The battery of an outdoor robot is lifted in from above and must not shift on rough ground. Design what it stands in. Origin: under the battery's middle; x along the battery, y across it.

- Battery: 330 x 230 x 150 mm, 15 kg, edges rounded to 6 mm, with two handles on top. It rests on foam 2 mm thick when squeezed.
- Below: two 30 mm slotted rails along x, at y ±80, with M6 slot nuts.
- Two straps, 30 mm wide, pass over the battery at y ±80. Their feet lie at x ±186 and reach to ±197, each with one M6 screw into the rail.
- Room: x ±250, y ±140.
- Jolts of 2 g, and slopes of 15 degrees.
- The battery must drop into place without pinched fingers.
- Five a year.

The straps already hold the battery down and stop it along x. What is left is to spread its weight over the two rails and to stop it along y. A flat sheet with two folded lips does both.

I use 3.04 mm 5052-H32, laser cut. The lips stand 28 mm high and 232 mm apart, so the battery has 1 mm of play on each side and drops in by its own weight. It is lowered by its two top handles, which keep the fingers over 100 mm above the lips. The inner bends have a 4 mm radius, which clears the battery's rounded edges. If a jolt throws 294 N against one lip at its top, the 400 mm long bend sees only about 13 MPa.

The sheet reaches x ±200, just past the straps' feet. Its four 6.6 mm holes lie at (±186, ±80), so each strap screw also holds the tray to its rail, and no others are needed. The ends stay open.

The part in OpenSCAD (millimetres):

```openscad
// Battery tray.

$fn = 96;

T = 3.04;  // sheet thickness
BEND_R = 4;
M6_CLEAR = 6.6;
SIDES = [1, -1];  // right, left
BATTERY_RAILS_Y = [20, 180];  // from the robot's middle; the battery's middle lies halfway between them
BATTERY_SIZE = [330, 230, 150];
BATTERY_Y = (BATTERY_RAILS_Y[0] + BATTERY_RAILS_Y[1]) / 2;
STRAP_SCREW_X = 186;
HEIGHT = 28;
eps = 0.01;

STRAP_SCREWS = [for (y = BATTERY_RAILS_Y, s = SIDES) [s * STRAP_SCREW_X, y - BATTERY_Y]];

side = BATTERY_SIZE[1] / 2 + T + 1;

// A rectangle with its two lower corners rounded.
module trough(half_width, bottom, top, r) {
    hull() {
        for (s = SIDES)
            translate([s * (half_width - r), bottom + r])
                circle(r);
        translate([-half_width, top - 1])
            square([2 * half_width, 1]);
    }
}

// Section of the bent sheet.
module section() {
    difference() {
        trough(side, 0, HEIGHT, BEND_R + T);
        trough(side - T, T, HEIGHT + eps, BEND_R);
    }
}

module tray() {
    difference() {
        rotate([90, 0, 90])
            linear_extrude(2 * (STRAP_SCREW_X + 14), center = true)
                section();
        for (p = STRAP_SCREWS)
            translate([p[0], p[1], -eps])
                cylinder(d = M6_CLEAR, h = T + 2 * eps);
    }
}

tray();
```
